At the front left corner of a driverless truck a safety laser scanner hangs head down. It needs a carrier that also shields its case from knocks. Positions are left of the centre plane and ahead of the body's front. Left is as seen by someone who stands ahead of the truck and faces it.

- Scanner: 0.7 kg, centred at 367 left, 8 ahead. Its mounting face is 151 mm above the floor. Its case is 78 square with corners of radius 20, turned by 45 degrees, and 45 deep.
- Its two M5 threads are at 349, 26 ahead, and at 385, 10 behind.
- Its window lies 82 to 103 above the floor and must see past the carrier.
- The scanner reaches down to 66, and the bumper's plate under it lies 41 above the floor. With 25 mm of room below, it goes in and out level, from the corner.
- The carrier joins the body: a front arc of radius 1,200, a corner of radius 54, and a side at 356 that steps to 362 from 95 behind the front.
- Stay inside the touch edge, which reaches 130 ahead and 485 left with a corner of radius 120. Behind the corner its side leans in by 15 degrees, to 398 left at its end, 330 behind the front.
- 300 a year; indoors.

A flat shelf holds the scanner, and turned-down edges shield it, so the guard is one laser-cut blank in 4 mm S235 with two bends. It is welded to the body along its inner edge, which is cut to the body's arc, corner and side.

The shelf's underside is the scanner's mounting face at 151, and two 5.5 mm holes take its screws from above. The flanges make the guard 49 deep. They end 106 above the floor, 3 mm over the window, so they cover the case to the front and to the side without cutting into the view.

One flange runs 277 mm along the front, the other 286 mm along the side. They also stiffen the free edges of the shelf. Between them the corner is cut off straight and left open, so the two bends never meet and no corner needs welding. Inside bend radius is 4, one sheet thickness.

The open corner is also the scanner's way in. The opening is 89 mm wide, and on its own it would leave the case bare over its full width of 86. A third flange, fixed and as deep as the others, would shut the scanner in: it would have to drop 45 mm to pass under, and has room for 25. So a loose angle covers the opening from edge to edge and reaches down to 106 above the floor, nearly 10 mm off the case. It is a part of its own, asked of its designer in the same sheet: 89 wide, 74 along the shelf and 53 deep over the bend, which starts at the shelf's edge with an inside radius of 4, and with two 5.5 mm holes over the shelf's. It lies on the shelf under the scanner's two screws, and comes off with them when the scanner goes in or out. The screws pass two sheets, so M5 x 16 are asked of whoever fits the scanner: 4 mm longer than for the shelf alone, with 8 mm in its threads.

The part in OpenSCAD (millimetres):

```openscad
/*
Left guard, drawn as its right-hand twin and mirrored. The loose angle over its corner is a part of its own.

Left is -x and ahead is -y, with the body's front at y = -445; z = 0 is the shelf's top, 155 above the floor.
*/

$fn = 96;

CLEAR_5 = 5.5;  // ISO 273 medium
WALL_X = 356;
WALL_T = 6;
WALL_FRONT = -350;
// the body's front arc
NOSE_Y = -445;
NOSE_R = 1200;
NOSE_ANGLE = 14.5;
SKIRT_R = 54;
GUARD_H = 49;
GUARD_T = 4;
// where the two flanges start to bend
GUARD_FRONT = [[116, -448], [385, -516]];
GUARD_SIDE = [[432, -440], [372, -160]];
// the screws hold the loose angle too
SCANNER_AT = [367, -453];
SCANNER_SCREWS = [[-18, -18], [18, 18]];
eps = 0.01;

function polar(radius, angle, centre = [0, 0]) =
    centre + radius * [cos(angle), sin(angle)];

function arc(radius, from, to, centre, steps) =
    [for (i = [0:steps]) polar(radius, from + (to - from) * i / steps, centre)];

// A flange on the edge start to end (the sheet lies to its left, from z = 0 down), bent at a radius of one thickness.
module flange(start, end, thickness, height) {
    along = end - start;
    translate([end[0], end[1], 0])
        rotate([90, 0, atan2(along[1], along[0]) - 90])
            linear_extrude(norm(along)) {
                translate([0, -2 * thickness])
                    intersection() {
                        difference() {
                            circle(2 * thickness);
                            circle(thickness);
                        }
                        square(2 * thickness);
                    }
                translate([thickness, -height])
                    square([thickness, height - 2 * thickness]);
                // runs into the sheet
                translate([-eps, -thickness])
                    square([2 * eps, thickness]);
            }
}

// The right half of the body's outline: its arc, a short flat, a rolled corner and the side with its step.
module body_plan() {
    flat = (WALL_X - SKIRT_R - (NOSE_R - SKIRT_R) * sin(NOSE_ANGLE)) / cos(NOSE_ANGLE);
    nose_centre = [0, NOSE_Y + NOSE_R];
    arc_end = polar(NOSE_R, NOSE_ANGLE - 90, nose_centre);
    flat_end = polar(flat, NOSE_ANGLE, arc_end);
    centre = polar(SKIRT_R, NOSE_ANGLE + 90, flat_end);
    polygon(concat(
        arc(NOSE_R, -90, NOSE_ANGLE - 90, nose_centre, 58),
        arc(SKIRT_R, NOSE_ANGLE - 90, 0, centre, 48),
        [
            [WALL_X, WALL_FRONT],
            [WALL_X + WALL_T, WALL_FRONT],
            [WALL_X + WALL_T, 0],
            [0, 0]
        ]
    ));
}

module right_guard() {
    translate([0, 0, -GUARD_T])
        linear_extrude(GUARD_T)
            difference() {
                polygon(concat(GUARD_FRONT, GUARD_SIDE, [[GUARD_FRONT[0][0], GUARD_SIDE[1][1]]]));
                body_plan();
                for (p = SCANNER_SCREWS)
                    translate(SCANNER_AT + p)
                        circle(d = CLEAR_5);
            }
    for (edge = [GUARD_FRONT, GUARD_SIDE])
        flange(edge[0], edge[1], GUARD_T, GUARD_H);
}

mirror([1, 0, 0])
    right_guard();
```
